Behind a machine's nut block, a spring pushes a yoke away, and the yoke holds a sliding rod. We need the spacer between rod and yoke. It must also end the rod's travel. Two per machine, 100 a year.

Datum: the block's rear face, rearward positive.

- The rod, 6.4 across, slides in a 6.5 hole in the block. At rest it ends at 10, with an M4 thread in its end.
- The yoke's front face is at 24.5. An M4 screw passes through yoke and spacer into the rod and clamps the three together.
- The spring stands round the spacer, from block to yoke: 11 outside, wire 1.
- When the head is held up, the rod is drawn forward. After 10 it must stop hard against the block.

The drive can then pull with 400 N, shared by the two rods. The machine stands in a clean room, and nothing here is greased.

The spacer fills the space from the rod's end to the yoke, 24.5 - 10 = 14.5. After 10 of travel, its front end meets the block. A longer one would move the yoke back and take preload off the spring.

The outside has to be wider than the 6.5 hole and narrower than the spring's bore of 9. At 8 it overlaps the hole's edge by 0.75 all round and leaves the spring 0.5 a side. The stop bears on 0.785 x (8² - 6.5²) = 17 mm², so half the drive's force makes 200 / 17 = 12 MPa.

The 4.5 bore clears the M4 screw and leaves a wall of 1.75 to take its clamping force.

It is turned from 303 stainless bar, bored and cut off, then passivated, so that it stays clean without grease or coating.

The part in CadQuery (millimetres):

```python
"""Cushion sleeve. Origin: on the yoke's front face, 24.5 behind the block's rear face; z points forward, to the rod."""

import cadquery as cq

CLEAR = {3: 3.4, 4: 4.5, 5: 5.5}
CUSHION_TRAVEL = 10
CUSHION_L = 24.5
CUSHION_STEP = 8
SLEEVE_L = CUSHION_L - CUSHION_TRAVEL

# Between a cushion rod and the yoke, inside the rear spring. It stops on the nut block
sleeve = (
    cq.Workplane("XY")
    .circle(CUSHION_STEP / 2)
    .circle(CLEAR[4] / 2)
    .extrude(SLEEVE_L)
)

result = sleeve
```
